- One of six links between a crank and a robot's head, in plain view in the open neck.
- Datum: the centre of one ball; the other is 85 mm away, with parallel seats.
- At each end sits a brass race round a 7 mm ball. The race is 9.3 mm across and 2.2 mm wide, and flares at 45° over the last 0.3 mm on both sides. One side is swaged in place and must lock in the rod.
- The ball's neck stops the race at about 43° from square; the rod should take little of that swing. The crank's flat face lies 4.5 mm from the centre of the lower ball.
- Load: 45 N, push or pull, with the servo stalled at the top of its travel.
- Dry indoor air, touched by hands. 60,000 a year.

The part is a slim bar with two flat eyes, which at 60,000 a year suits forging: both ends of a C45 bar are upset, pressed flat and trimmed. The eyes are then drilled and countersunk in one jig, which sets the 85 mm, and the rod is plated.

Each eye is 11.5 mm across and only 2.6 mm thick, to leave the joint its swing. At the lower ball its rim meets the crank at about 38°, so there it takes 5° of the 43°. The 9.3 mm bore has a 45° countersink 0.5 mm deep on each face. The race's flares lock in these and end 0.2 mm below the surface.

Beside the bore about 5 mm² of steel remains, so 45 N makes 9 MPa. The 3.8 mm shank sees 4 MPa. It thickens to a 5.6 mm collar before each eye, on which the flats run out.

The model, in CadQuery:

```python
"""Rod."""

import math
import cadquery as cq

ROD, ROD_D, EYE_D, EYE_WIDE, COLLAR_D, COLLAR_END = 85, 3.8, 11.5, 2.6, 5.6, 9
RACE_D = 9.3
RACE_WIDE = 2.2
RACE_LIP = 0.3
EYE_SINK = (EYE_WIDE - RACE_WIDE) / 2 + RACE_LIP
Z = cq.Vector(0, 0, 1)


def tan(degrees):
    return math.tan(math.radians(degrees))


def peg(at, way, long, d, draft):
    """A round boss or core that starts with diameter d, and widens by its draft."""
    return cq.Solid.makeCone(d / 2, d / 2 + long * tan(draft), long, cq.Vector(*at), way)


def rod_forging(thick):
    """The rod before its eyes are bored; thick is their width."""
    neck_start = EYE_D / 2 - 1
    rod = (
        cq.Workplane("XY")
        .polyline([
            (neck_start, 0),
            (ROD - neck_start, 0),
            (ROD - neck_start, COLLAR_D / 2),
            (ROD - COLLAR_END, ROD_D / 2),
            (COLLAR_END, ROD_D / 2),
            (neck_start, COLLAR_D / 2),
        ])
        .close()
        .revolve(360, (0, 0, 0), (1, 0, 0))
    )
    eye = cq.Workplane("XY").sphere(EYE_D / 2).rotate((0, 0, 0), (0, 0, 1), 90)
    rod = rod.union(eye).union(eye.translate((ROD, 0, 0)))

    flat = [(-EYE_D, thick / 2), (EYE_D / 2, thick / 2), (COLLAR_END, ROD_D / 2 + 0.2), (COLLAR_END, EYE_D), (-EYE_D, EYE_D)]
    for x, way in ((0, 1), (ROD, -1)):  # the flats of each eye run out on its collar
        for s in (-1, 1):
            rod = rod.cut(
                cq.Workplane("XZ")
                .polyline([(x + way * dx, s * z) for dx, z in flat])
                .close()
                .extrude(EYE_D, both=True)
            )
    return rod


rod = rod_forging(EYE_WIDE).cut(
    cq.Workplane("XY").pushPoints([(0, 0), (ROD, 0)]).circle(RACE_D / 2).extrude(EYE_D / 2, both=True)
)
for x in (0, ROD):
    for s in (-1, 1):  # countersinks for the race's lips
        rod = rod.cut(cq.Workplane(obj=peg((x, 0, s * (EYE_WIDE / 2 - EYE_SINK)), Z * s, EYE_SINK, RACE_D, 45)))

result = rod
```
